- Job: inner side wall of a laser cutter's welded bed, 8,370 long. One pattern serves both sides.
- Datum: rear lower corner; x forward, z up.
- The deck lies on top at z 700.
- Nine cross plates, 16 thick, meet it at x 200, 650, 1560, 2635, 3710, 4785, 5860, 6935 and 8010. Their tenons stand 10 out, from z 60 to 160.
- Two pallet tracks are welded to its face, centred at z 410 and 580. A roller presses down with 7 kN, 88 in front of the face.
- Lock pins, 20 diameter: x 7622, z 413 and 583.
- M18 sensors or their leads: x 7100 and 7700 at z 640; x 7338 and 7938 at z 300.
- A hose channel 40 wide, 25 high: x 75, from z 90.
- M12 bolts: x 40 and 100 at z 195; x 7992 and 8330 at z 360.
- The bed is annealed after welding.
- 200 a year.

The wall is a flat plate with many openings in exact places, so I laser-cut it from S235, which welds and anneals well. Only the four M12 holes are tapped.

Thickness follows from the rollers. 7 kN at 88 mm puts 616 N m into the wall. If 300 mm of its length shares this, half upward and half downward, 12 mm plate sees 6 x 308,000 / (300 x 12²) = 43 MPa. The same 12 mm gives the M12 bolts a thread one diameter long.

Nine slots of 17.4 x 100.4 take the tenons, with 0.2 play above and below. Rolled plate of 16 may be 1 mm over, and a 17 mm tenon is 0.6 too thick for a slot of 16.4; here it has 0.4 to spare. Each slot's rear edge lies 8 behind the x that the brief gives, and each cross plate is pushed against it for welding, which keeps the spacing. A plate that is truly 16 thick then stands exactly in its place, and the weld bridges the 1.4 left in front of it. The 10 mm tenons end 2 short of the far face, which leaves room for a plug weld.

Lock pins get 22 mm holes, so the wall never guides them. Sensors get 50 mm, enough for an M18 nut. The hose channel's opening is 40.4 wide and 40 high.

The model, in OpenSCAD:

```openscad
// Inner wall. The brief's datum, the rear lower corner, lies at x -7850, z 150 here; y 0 is the middle of the thickness.

$fn = 96;

BED_SPAN = [-7850, 520];
BED_LOW = 150;
WALL_T = 12;
DECK_Z = 870;
DECK_T = 20;
ZONES = 6;
ZONE_PITCH = 1075;
FIRST_CROSS = 160;
CROSS_T = 16;
CROSS_X = concat([for (k = [0:ZONES]) FIRST_CROSS - ZONE_PITCH * k], [-7200, -7650]);
LOCK_X = -228;
LOCK_RISE = 18;
LOCK_PIN_D = 20;
PALLET_L = 6400;
PALLET_Z = [715, 545];
BUFFER = [50, 30];
PALLET_X = FIRST_CROSS + CROSS_T / 2 - BUFFER[1] - PALLET_L / 2;
SLAT_PITCH = 112;
ROLLER_RISE = 75;
ROLLER_X = [for (k = [0:4]) 13 * SLAT_PITCH * (k - 2)];
TOW_X = PALLET_L / 2 - 50;
CHAIN_Z = 510;
IDLER_X = 277;
CABLE_CHANNEL = [40, 25, 2];
WALL_CHANNEL_X = -7790;

function about(middle, size) = [middle - size / 2, middle + size / 2];
function mid(span) = (span[0] + span[1]) / 2;

module holes(diameter, places) {
    for (p = places) translate(p) circle(d = diameter);
}

module openings(size, places) {
    for (p = places) translate(p) square(size, center = true);
}

LOCK_Z = [for (z = PALLET_Z) z + LOCK_RISE];
TIE_X = -7860;
TIE_Z = 345;
TIE_HOLES = [-110, -50, 50, 110];
TAKE_UP = [-12, 80];  // how far the chain idlers, held by the two front M12 bolts, can move back and forward
IDLER_SLOTS = about(0, 338);
IDLER_BOLTS = [for (x = IDLER_SLOTS) x + mid(TAKE_UP)];
SENSOR_AT = [
    for (p = [[ROLLER_X[4], PALLET_Z[0] + ROLLER_RISE], [TOW_X, CHAIN_Z - 60]], back = [0, 600])
        [PALLET_X + p[0] - back, p[1]]
];
TENON_Z = [210, 310];
TENON_PLAY = 0.4;
PLATE_OVER = 1;  // how much thicker than CROSS_T the rolled cross plates may be
HOSE_HOLE = [56, 40];
HOSE_CROSSING = [WALL_CHANNEL_X + 15, 240];

// The wall's face, with x along the bed and y up
module wall_profile() {
    difference() {
        translate([BED_SPAN[0], BED_LOW])
            square([BED_SPAN[1] - BED_SPAN[0], DECK_Z - DECK_T - BED_LOW]);
        holes(LOCK_PIN_D + 2, [for (z = LOCK_Z) [LOCK_X, z]]);
        holes(50, SENSOR_AT);
        // the hose channel is welded in here
        openings([CABLE_CHANNEL[0] + TENON_PLAY, HOSE_HOLE[1]],
                 [[HOSE_CROSSING[0], HOSE_CROSSING[1] + HOSE_HOLE[1] / 2]]);
        holes(12, [for (i = [2, 3]) [TIE_X + TIE_HOLES[i], TIE_Z]]);
        holes(12, [for (x = IDLER_BOLTS) [IDLER_X + x, CHAIN_Z]]);
        // each slot's rear edge is the stop for its cross plate's rear face
        openings([CROSS_T + PLATE_OVER + TENON_PLAY, TENON_Z[1] - TENON_Z[0] + TENON_PLAY],
                 [for (x = CROSS_X) [x + (PLATE_OVER + TENON_PLAY) / 2, mid(TENON_Z)]]);
    }
}

rotate([90, 0, 0])
    linear_extrude(height = WALL_T, center = true)
        wall_profile();
```
